We need 3,000 removable lids a year for the service opening in the back of a robot's upper arm, which must keep coolant out to IP67 while the arm swings. The lid sits in a pocket 84.8 mm wide and 86.8 mm high with R5.4 corners. From the pocket's centre, eight M3 threads lie at 37 mm to each side and on the middle line, 38 mm up and down, and at 37 mm to each side at mid-height. They are 5.1 mm deep and blind. A gasket on the pocket's floor is squeezed to 0.8 mm. The surrounding casting stands 4.3 mm above that floor at its lowest, and the lid must not rise above it, as another link passes close behind.

The lid rides on a moving arm, so its mass counts. At 84 x 86 x 3 mm it weighs about 58 g in aluminium and would weigh 170 g in steel. I take 5052-H32 sheet, which resists coolant well, and cut it by laser, since a flat plate needs no other forming.

Thickness is bounded from above: gasket and lid together make 0.8 + 3 = 3.8 mm, which leaves the lid 0.5 mm below the casting at the pocket's sides. The screws must not stand out, so their holes are countersunk, 1.8 mm deep. M3 x 8 screws then reach 4.2 mm into the 5.1 mm threads without bottoming.

The lid has 0.4 mm of play all round and R5 corners, and is painted white.

CAD program (CadQuery, mm):

```python
"""Hatch. x runs across the arm and y up it, with the pocket's centre at (0, 65); z = 0 is the face on the gasket."""

import cadquery as cq


def grid(us, vs):
    return [(u, v) for u in us for v in vs]


CLEARANCE = {3: 3.4, 4: 4.5, 5: 5.5}
HATCH = (-42, 42, 22, 108)  # x, y
HATCH_CORNER = 5
HATCH_SCREWS = [p for p in grid((-37, 0, 37), (27, 65, 103)) if p != (0, 65)]
HATCH_THICK = 3

x0, x1, y0, y1 = HATCH
m = 3
hole, head = CLEARANCE[m], 2.24 * m + 0.2  # clearance hole with the countersink of ISO 10642

result = (
    cq.Workplane("XY", origin=((x0 + x1) / 2, (y0 + y1) / 2, 0))
    .box(x1 - x0, y1 - y0, HATCH_THICK, centered=(True, True, False))
    .edges("|Z")
    .fillet(HATCH_CORNER)
    .faces(">Z")
    .workplane(origin=(0, 0, HATCH_THICK))
    .pushPoints(HATCH_SCREWS)
    .cskHole(hole, head, 90)
)
```
